This plate holds a swivelling water nozzle in a pool cleaner. Origin at the centre of the nozzle's ball, z outward, mm.

The ball is 16 across and carries a nozzle stem 8.3 thick at its root. An O-ring presses on the ball from behind, and the plate has to hold the ball against it, so that it seals and stays where it is aimed. The owner aims it by hand and needs 15° in every direction, but not much more.

The housing's flat face is at z 1.5, with a 16.8 mm opening for the ball and ST4.2 screw bosses, 9 across, at x ±15. The plate is reached through a notch in the body 50 wide, which starts 14 below the centre. At 3.3 bar the water pushes the ball outward with about 40 N. Chlorinated water and sun. We make 40,000 cleaners a year, with one plate each.

The ball has to be caught in front of its widest point, so the plate starts at z 1.5 and carries a spherical seat of the ball's own 16 mm. It is 4.5 mm thick. The seat runs to about z 5.4, where an opening of nearly 12 mm takes over. The stem meets the opening's edge at about 16°, which gives the 15° asked for and a stop just beyond.

The outline is a slot shape, 42 × 22 mm, which covers both screw bosses and fits the notch. Taken as a beam over the 30 mm between the screws, 40 N gives 300 Nmm. On the narrowest section, about 6.3 × 4.5 mm, that is some 14 MPa, well under ASA's yield. The squeeze of the O-ring comes on top.

It is injection moulded in ASA, which stands the sun. Seat, opening and screw holes all lie along the pull, so the mould needs no slides.

CAD program (CadQuery, mm):

```python
"""Jet plate."""

import cadquery as cq

SIDES = (1, -1)
CLEAR = 4.6
BALL_D = 16
BALL_SCREWS = 30
JET_PLATE_Y = 1.5
JET_PLATE_T = 4.5


def pin(d, length, z=0, points=((0, 0),), draft=0.5):
    """A round boss or core pin, d across at its root."""
    return (
        cq.Workplane("XY", origin=(0, 0, z))
        .pushPoints(points)
        .circle(d / 2)
        .extrude(length, taper=draft)
    )


# The origin is the ball's centre
result = (
    cq.Workplane("XY", origin=(0, 0, JET_PLATE_Y))
    .slot2D(BALL_SCREWS + 12, 22)
    .extrude(JET_PLATE_T, taper=2)
    .cut(cq.Workplane("XY").sphere(BALL_D / 2))
    .cut(pin(11.7, 8, draft=-1))  # its edge stops the nozzle at 16 degrees
    .cut(pin(CLEAR + 0.3, JET_PLATE_T, JET_PLATE_Y, [(s * BALL_SCREWS / 2, 0) for s in SIDES], 1))
)
```
